Users twist off the lid of a spice grinder, and also carry the whole machine, by one grip on top of it. The lid is polished stainless sheet, 1.2 mm thick and 110 mm across, flat out to radius 47 mm, where an 8 mm corner radius begins; with the lid's top as z = 0, at least 20 mm must be free under the grip for fingers, and nothing may stand higher than 35 mm. It must take 100 N straight up and 3 N m of twist, survive washing, and match the lid's look, at 20,000 a year.

A bow of 5 mm round rod in 304 gives fingers a smooth hold and polishes together with the lid.

Its legs are 89 mm apart, so their outer sides just reach the edge of the flat. A wide stance helps the twist: 3 N m is only 34 N at each leg. The bar's axis is 25 mm up, which leaves 22.5 mm for fingers and ends at 27.5 mm.

Treated as a simple beam, the bar sees 100 x 89 / 4 / 12.3 = 181 MPa, under the 205 MPa yield of 304. The stiff legs lower that further.

Both bends have a 15 mm radius, so one bending tool makes them. The rod's ends are upset to feet 8 mm across and 1.2 mm thick, which spread the pull into the thin sheet and are projection welded. Each foot runs 1.5 mm past the flat, where the lid falls away by 0.14 mm; the weld has to be tested there.

CAD program (CadQuery, mm):

```python
"""Handle."""

import cadquery as cq

HANDLE_D, HANDLE_W, HANDLE_H, HANDLE_BEND = 5, 89, 25, 15
HANDLE_FOOT_D, HANDLE_FOOT_H = 8, 1.2  # upset ends, which spread the pull into the sheet

path = (
    cq.Workplane("XZ")
    .moveTo(-HANDLE_W / 2, 0)
    .lineTo(-HANDLE_W / 2, HANDLE_H - HANDLE_BEND)
    .tangentArcPoint((HANDLE_BEND, HANDLE_BEND))
    .lineTo(HANDLE_W / 2 - HANDLE_BEND, HANDLE_H)
    .tangentArcPoint((HANDLE_BEND, -HANDLE_BEND))
    .lineTo(HANDLE_W / 2, 0)
    .wire()
)
feet = (
    cq.Workplane("XY")
    .rarray(HANDLE_W, 1, 2, 1)
    .circle(HANDLE_FOOT_D / 2)
    .extrude(HANDLE_FOOT_H)
)
handle = (
    cq.Workplane("XY", origin=(-HANDLE_W / 2, 0, 0))
    .circle(HANDLE_D / 2)
    .sweep(path)
    .union(feet)
)

result = handle
```
